This piece joins a limb's yoke to a rotating hub in a robot's hip or shoulder, and must hold the inner ring of a 30 × 41 × 5 mm bearing on that hub. Take the ring's outer face as zero. The hub ends 0.15 mm below it, with a 17 mm hollow and eight 2.7 mm holes on a 22 mm circle; the servo horn's 5 mm deep M2.5 threads start 7 mm below. The outer ring begins at 35.5 mm diameter and must stay free. A fixed plate with a 38 mm opening lies on the zero plane; with its screw heads it stands up to 4.5 mm high. The 3 mm yoke turns over them and can flex 0.6 mm towards them; it has a 10.2 mm centre hole and the same screw circle. Stall moment is 8 N m; 24 collars a year.

All the working faces are round and concentric, so I turn the collar from 6061-T6 bar and drill its screw circle in a jig.

A 33 mm disc reaches the inner ring but stays clear of the outer one. Since the hub ends 0.15 mm short, the disc touches only the ring, and the yoke's screws clamp it there. A 16.96 mm spigot, 2 mm long, centres the collar in the hub; a 10 mm pilot, 1.5 mm high, centres the yoke.

The disc is 6 mm thick. Less 4.5 mm of plate and screw heads, that leaves 1.5 mm below the yoke, against 0.6 mm of flex. A 20 mm screw passes 3 + 6 + 7 mm and still has 4 mm in the horn.

The middle is hollowed to 14 mm behind a web with a 6 mm bore, 3 mm thick at the pilot and 1.5 mm round it.

The part in build123d (millimetres):

```python
"""Hub collar. Bears on the inner ring alone, at z = 0: the yoke's eight screws clamp the ring between it and the hub's flange. Its spigot centres it, its pilot the yoke."""

import math
from typing import NamedTuple
from build123d import *

CLEAR = {2: 2.2, 2.5: 2.7, 3: 3.2, 4: 4.3, 5: 5.3}
LEAD_IN = 0.4


class Servo(NamedTuple):
    """Output along +z, case along +x, origin on the axis in the middle of the case."""
    nose: float  # axis to the near end
    tail: float  # axis to the far end
    width: float
    ledge: float  # middle to the faces with the case holes
    rows: tuple  # case holes, along the case
    track: float  # and across it
    horn: float
    circle: float
    pilot: float
    thread: float
    grams: float
    stall: float  # N m at the pack's 11.1 V; the motor bears a quarter of it for long
    rpm: float

    @property
    def boss(self):
        return self.ledge + BOSS

    @property
    def face(self):
        return self.boss + HORN_PROUD

    @property
    def spots(self):
        return [(x, y * self.track / 2) for x in self.rows[1:] for y in (-1, 1)]

    @property
    def socket(self):
        return (self.rows[1] + self.rows[2]) / 2

    @property
    def ring(self):
        return [polar(self.circle / 2, 45 * k) for k in range(8)]


BOSS = 2.5
HORN_PROUD = 3
LARGE = Servo(15, 50, 40, 20.5, (-4, 18, 40), 34.6, 28, 22, 10, 2.5, 153, 8.0, 41)
HUB_COLLAR = 33
HUB_COLLAR_T = 6
COLLAR_SPIGOT, COLLAR_SPIGOT_LENGTH, COLLAR_HOLLOW, COLLAR_WEB, COLLAR_BORE, COLLAR_PILOT = 16.96, 2, 14, 1.5, 6, 1.5


def polar(radius, angle):
    return radius * math.cos(math.radians(angle)), radius * math.sin(math.radians(angle))


def discs(diameter, spots, at=(0, 0)):
    return [Face(Wire.make_circle(diameter / 2, Plane((at[0] + x, at[1] + y, 0)))) for x, y in spots]


def lathe(*points):
    """A half section of (radius, height) points, to revolve about z."""
    return Face(Wire.make_polygon([(r, 0, z) for r, z in points]))


UP = (0, 0, 1)

rim, spigot, hollow, pilot, bore, c = (v / 2 for v in (HUB_COLLAR, COLLAR_SPIGOT, COLLAR_HOLLOW, LARGE.pilot, COLLAR_BORE, 2 * LEAD_IN))
low, web, top = -COLLAR_SPIGOT_LENGTH, HUB_COLLAR_T - COLLAR_WEB, HUB_COLLAR_T + COLLAR_PILOT
with BuildPart() as collar:
    revolve(lathe((bore, web), (hollow, web), (hollow, low), (spigot - c, low), (spigot, low + c), (spigot, 0), (rim, 0), (rim, HUB_COLLAR_T),
                  (pilot, HUB_COLLAR_T), (pilot, top - c), (pilot - c, top), (bore, top)), Axis.Z)
    extrude(discs(CLEAR[2.5], LARGE.ring), HUB_COLLAR_T, UP, mode=Mode.SUBTRACT)

result = collar.part
```
